Two battery blocks stand on the floor of a mobile robot and must not wander on slopes or over bumps. The tray keeps them in place sideways. Other parts hold them down.

- Each block: 130 x 195 mm, 10.5 kg. They stand side by side along the 195 mm faces, 15 mm apart.
- Two upright hexagonal posts, 12 mm across flats and with M6 threads, stand on the tray in that gap, 48 mm either side of the middle. Screws come up through the hull's floor into them.
- Strips of 3 mm foam tape go between blocks and tray.
- The hull's floor is flat. About 310 x 220 mm of it is free.
- Slopes to 20 degrees in any direction, and jolts from unsprung wheels.
- Dry, inside a sealed hull.
- Ten trays a year.

On a 20 degree slope the two blocks push sideways with 21 x 9.81 x 0.342 = 70 N. For jolts I allow 3 g, which makes 21 x 9.81 x 3 = 618 N. If one of the shorter sides, 189 mm long, took all of that 15 mm up, the bend in 1.5 mm sheet would see 618 x 15 / (189 x 1.5² / 6) = 131 MPa. 5052-H32 yields at about 160 MPa at the least, so thin sheet is enough. I use 1.5 mm 5052-H32, laser-cut with all four sides folded up. It stays bare, since the hull is dry.

The sides are 25 mm high and catch the blocks at the foot. Inside, the tray measures 278 x 198 mm, which is 1.5 mm more than the pair of blocks on every side. The 3 mm tape is squeezed there and takes up the play, so the blocks don't knock. Toward the gap the posts stop them: they leave each block at most (15 - 12) / 2 = 1.5 mm, no more than the tape springs back.

The four sides stop short of the corners, so they fold without meeting and need no weld. Two 6.6 mm holes, 48 mm either side of the middle, pass the M6 screws, and the posts then clamp the tray to the floor.

CAD program (OpenSCAD, mm):

```openscad
// Battery tray.

$fn = 96;
eps = 0.01;

SIDES = [-1, 1];  // left, right
CLEAR_M6 = 6.6;
BATTERY = [130, 195, 160];
BATTERY_GAP = 15;
TRAY_T = 1.5;
TRAY_H = 25;
TRAY_PLAY = 1.5;
PILLAR_Y = 48;
TRAY = [2 * (BATTERY[0] + TRAY_PLAY + TRAY_T) + BATTERY_GAP, BATTERY[1] + 2 * (TRAY_PLAY + TRAY_T)];
corner = 2 * TRAY_T;

// A rectangle standing on the x axis, with its two lower corners rounded.
module outline(width, height, radius) {
    hull() {
        for (s = SIDES)
            translate([s * (width / 2 - radius), radius])
                circle(radius);
        translate([-width / 2, radius])
            square([width, height - radius]);
    }
}

// The section of a sheet folded up at both ends; radius is inside the bend.
module folded(width, height, thickness, radius) {
    difference() {
        outline(width, height, radius + thickness);
        translate([0, thickness])
            outline(width - 2 * thickness, height, radius);
    }
}

// Cylinders along z, cut through from start to end.
module holes(d, start, end, at = [[0, 0]]) {
    for (p = at)
        translate([p[0], p[1], start - eps])
            cylinder(d = d, h = end - start + 2 * eps);
}

module tray() {
    difference() {
        union() {
            rotate([90, 0, 0])
                linear_extrude(height = TRAY[1] - 4 * corner, center = true)
                    folded(TRAY[0], TRAY_H, TRAY_T, TRAY_T);
            rotate([90, 0, 90])
                linear_extrude(height = TRAY[0] - 4 * corner, center = true)
                    folded(TRAY[1], TRAY_H, TRAY_T, TRAY_T);
        }
        holes(CLEAR_M6, 0, TRAY_T, [for (s = SIDES) [0, s * PILLAR_Y]]);
    }
}

tray();
```
